- The toothed part of a robot joint's holding brake. A Ø6 hardened pin drops beside a tooth when the power goes.
- It rides on a Ø40 motor shaft, clamped between a friction washer and a 650 N spring, both within Ø47, and slips at about 5 N·m.
- The pin's axis is 36 mm from the shaft's, parallel to it.
- Room: 3 mm high and Ø76.4 across, with 0.5 mm to be kept free below.
- The shaft may turn a sixth of a turn at most before a tooth meets the pin.
- It turns at up to 2,420 rpm. The pin stops it dead from there: a blow of 3.9 kN by estimate, which grows with the wheel's inertia.
- Enclosed, and sealed off from the gear's grease. 2,000 a year.

The pin stops only this wheel while the rotor slips on, so the wheel's own inertia makes the blow. It should be thin and small, and still have strong teeth. I make it 2 mm thick, Ø75 over six teeth, which is the fewest that catch within a sixth of a turn.

Each tooth is 8.5 mm long, 13 mm wide at the root and 3 mm at the tip. With the blow taken at the pin's axis, 7 mm out (it lands about 5 mm out, so this is on the safe side), the root sees 3,900 × 7 / (2 × 13² / 6) = 485 MPa. The notch raises that to perhaps 800, still to be tested. Fillets of 6 mm keep it there, and C45 is hardened to yield at about 1,250 MPa.

The outline is laser cut; after hardening the faces are ground, because they are also the clutch's friction faces. The bore is Ø40.4, so the wheel slips freely on the shaft.

CAD program (CadQuery, mm):

```python
"""Large ratchet wheel. The pin stops the star dead while the rotor slips. At full speed it brings 0.65 J. It is loose on the shaft and recoils,
so the pin takes about 0.4 J of this, which at 20 kN/mm is a blow of 3.9 kN and 800 MPa at the teeth's roots; the steel yields at 1250."""

import math
import cadquery as cq

RATCHET = 2
RATCHET_TEETH = 6
TOOTH = 8.5  # long

shaft_r = 20
wheel_r = 37.5
tooth = (13, 3, 6)  # wide at the root and at the tip, the root's fillet

hub, root, tip = wheel_r - TOOTH, tooth[0] / 2, tooth[1] / 2

wheel = cq.Workplane("XY").circle(hub).extrude(RATCHET)
spike = (
    cq.Workplane("XY")
    .polyline([(hub - 1, -root), (wheel_r, -tip), (wheel_r, tip), (hub - 1, root)])
    .close()
    .extrude(RATCHET)
)
for i in range(RATCHET_TEETH):
    wheel = wheel.union(spike.rotate((0, 0, 0), (0, 0, 1), i * 360 / RATCHET_TEETH))

wheel = (
    wheel.edges("|Z")
    .filter(lambda e: abs(math.hypot(e.Center().x, e.Center().y) - hub) < 0.01)
    .fillet(tooth[2])
    .faces(">Z")
    .workplane(origin=(0, 0, 0))
    .hole(2 * (shaft_r + 0.2))
)

result = wheel.rotate((0, 0, 0), (0, 0, 1), 180 / RATCHET_TEETH)
```
